Background: a tall post, 40 × 60 mm, passes through the top of a folded steel arm and must be held again at its foot inside. The arm is open below.

Requirements, from the post's axis (x along the arm, y across):
- The post's foot rests on the part, 52 mm below the middle of the arm's top sheet.
- Arm's side walls: inner faces at y = ±76. End wall: inner face at x = 44.
- Sideways force from the post at this level: up to 13.1 kN, along x or along y, either way.
- Below it, the end wall has a hose notch centred on y = 20, with a rubber trim that comes within 1 mm of the part's underside.
- A cross rib stands on it at x = −37 to −32.
- A 20 mm boss for a hose clamp is welded below at x = −18, y = 18.
- Rain enters the post and must get out.
- Quantity: 100 a year.

The force lies in the plane of the part, so a flat plate is the stiffest answer. It spans the arm from wall to wall and is welded to both sides and to the end. If one side takes all 13.1 kN, the stress is 13,100 / (88 × 5) = 30 MPa. Mild steel S235, 5 mm thick, is ample and welds well to the arm.

The outline is 87.9 × 151.7 mm, which leaves 0.15 mm at each wall so that it can be pushed up from below with the post. It reaches to x = −44, beyond the rib, to leave room for the rib's weld.

A bead along the whole end wall would run into the notch's trim. The edge is therefore relieved over the notch, 60 mm wide and 5 mm deep. No weld is laid there, and the closed space drains through the slot. A 12 mm hole in the middle drains the post.

The part is laser cut and tumbled, then painted with the frame.

CAD program (build123d, mm):

```python
"""Post web. Origin under the post. It is welded from below to both side walls and to the end wall."""

from build123d import *

PLANE_Y = 80
POST_X = -336
ARM_RIGHT = -288
ARM_W = 160
ARM_T = 4
NOTCH_Y = 100
POST_WEB_T = 5
POST_WEB_LEFT = -380
RELIEF_W, RELIEF_DEPTH, RELIEF_R = 60, 5, 4  # in the web's end: no bead lies where the notch's trim sits, and the box drains
WELD_PLAY = 0.3  # of a piece in the hole in which it is welded


def rounded(corners, plane=Plane.XY):
    """An outline through corners (x, y[, radius])."""
    with BuildSketch(plane) as outline:
        Polygon(*[c[:2] for c in corners], align=None)
        for x, y, radius in (c for c in corners if len(c) == 3):
            fillet(outline.vertices().sort_by_distance((x, y, 0))[0], radius)
    return outline.sketch


ARM_INSIDE = ARM_W - 2 * ARM_T - WELD_PLAY

left, right, half = POST_WEB_LEFT - POST_X, ARM_RIGHT - ARM_T - WELD_PLAY / 2 - POST_X, ARM_INSIDE / 2
with BuildPart() as web:
    with BuildSketch():
        add(rounded([(left, -half, 3), (right, -half, 3), (right, half, 3), (left, half, 3)]))
        with Locations((right, NOTCH_Y - PLANE_Y)):
            RectangleRounded(2 * RELIEF_DEPTH, RELIEF_W, RELIEF_R, mode=Mode.SUBTRACT)
    extrude(amount=POST_WEB_T)
    Hole(12 / 2)  # drain

result = web.part
```
